- Holds the baffle in the middle of a water cannon's nozzle, where it spreads the water into a ring.
- Datum: the upstream face of a three-armed support; distances run downstream, in mm.
- The support's hub is 20 thick, 34 across and bored 12.2. A lock nut, 14.4 high overall, holds the stem from upstream.
- The baffle's hub lies from 176 to 225 and is bored 12.2. Its upstream face is 28 across. A dome nut with 14.4 of thread depth holds it.
- The passage round the stem is at least 96 in diameter and should stay open.
- With 16 bar at the inlets, about 12 bar on the 112 mm baffle pulls the stem with 12 kN.
- Fresh water, foam and grit. 40 a year.

The baffle's distance from the nozzle sets the ring gap, so the stem fixes it with two shoulders. A body 18 mm thick runs from 20 to 176 mm: the support bears on one end and the baffle on the other. Nothing has to be adjusted.

Both ends are 12 mm in diameter, for M12 threads. The upstream end stands 16 mm out of the support, enough for the whole lock nut. The other stands 12 mm out of the baffle and does not bottom in the dome nut.

The thread is the weakest section: 12 kN/84 mm² = 143 MPa, against about 200 MPa at yield for stainless 304. That steel also stands foam and water without a coating.

The 18 mm body takes under 4% of the passage. The piece is turned from bright bar, whose skin can stay as the 18 mm diameter.

The part in CadQuery (millimetres):

```python
"""Baffle stem. Along z, which runs downstream; the support's upstream face, the datum, lies at z = 245."""

import cadquery as cq

BARREL_END = 245
SPIDER = 20
BAFFLE = (421, 470)

seat, end = BARREL_END + SPIDER, BAFFLE[1] + 12

collar = cq.Workplane("XY", origin=(0, 0, seat)).circle(18 / 2).extrude(BAFFLE[0] - seat)

result = (
    cq.Workplane("XY", origin=(0, 0, BARREL_END - 16))
    .circle(12 / 2)
    .extrude(end - (BARREL_END - 16))
    .faces("<Z or >Z")
    .edges()
    .chamfer(1)
    .union(collar)
)
```
